Two of the fingers on our prosthetic hand come off for service. Each has a knuckle with a tenon that sits in a pocket of the aluminium hand block, and two pins, 6 mm apart, lock it there. I need that pin.

Take the pocket's floor as zero. The tenon fills the pocket up to 9.5 mm and has 2.53 mm holes. Above it is a roof 1.4 mm thick, whose outer face is at 10.9 mm. The floor is solid and may be holed about 4 mm deep. Fitting and removal are from the roof side only. A 7 mm round slide runs over the roof, midway between the two pins, with its axis 4.1 mm above the outer face. It can be drawn aside for service, but in use nothing may touch it.

Worst load: 44 N sideways on the finger, 50 mm ahead of the pins. The pin must not work loose, and sweat gets in. Quantity is 4,000 a year.

An ordinary M2.5 pan head, 5 mm across and 2.1 mm high, would stand in the slide's path, so the pin has none. It is a plain 2.5 mm rod, 14 mm long, with an M2.5 thread on its last 3.2 mm that screws into the pocket's floor. A slot 0.5 mm wide and 0.7 mm deep in the other end takes a driver, and thread locker keeps the pin from working loose. The top stops 0.1 mm below the roof's face.

The smooth shank passes both roof and tenon, so the knuckle is located on a cylinder with 0.03 mm of play and not on thread crests.

If the two pins took the whole side load, each would see 44 x 50 / 6 = 367 N, shared between roof and floor. At the floor the section is threaded: 184 / 3.4 mm² = 54 MPa in shear, which 304 stands easily. That steel also resists sweat.

At 4,000 a year the pin is turned from ground 2.5 mm bar on a sliding-head lathe, which also cuts the thread and saws the slot. A header would waste less metal, but its tools and setting pay only at far larger numbers, the end would have to be reduced before a thread could be rolled on it, and the slot would still have to be sawn.

The part in build123d (millimetres):

```python
"""Tenon pin. Its plain shank passes the pocket's roof and the tenon, and its tip is screwed into the floor; it comes out again when the slide over the roof is drawn aside.
The pin's z = 0 is the pocket's floor. SHELF_Z (the roof's outer face) and TENON_BOTTOM (the floor) are measured from the knuckle's axis, 2.5 above the floor."""

from build123d import *

SHELF_Z = 8.4
TENON_BOTTOM = -2.5
TENON_PIN_D, TENON_PIN_TOP, TENON_THREAD, TENON_SLOT = 2.5, SHELF_Z - 0.1, 3.2, (0.5, 0.7)  # the thread in the pocket's floor


def turned(profile):
    """A turned piece about Z, from its outline (radius, z)."""
    with BuildPart() as piece:
        with BuildSketch(Plane.XZ):
            add(Face(Wire.make_polygon(profile)))
        revolve(axis=Axis.Z)
    return piece.part


def sleeve(bore, outside, length, edge=0.15):
    """The outline of a bush or, without a bore, a pin."""
    r = outside / 2
    return [(bore / 2, 0), (r - edge, 0), (r, edge), (r, length - edge), (r - edge, length), (bore / 2, length)]


TENON_PIN_PROFILE = [(r, z - TENON_THREAD) for r, z in sleeve(0, TENON_PIN_D, TENON_PIN_TOP - TENON_BOTTOM + TENON_THREAD, 0.1)]

with BuildPart() as pin:
    add(turned(TENON_PIN_PROFILE))
    with Locations((0, 0, TENON_PIN_TOP - TENON_BOTTOM)):
        Box(2 * TENON_PIN_D, TENON_SLOT[0], 2 * TENON_SLOT[1], mode=Mode.SUBTRACT)

result = pin.part
```
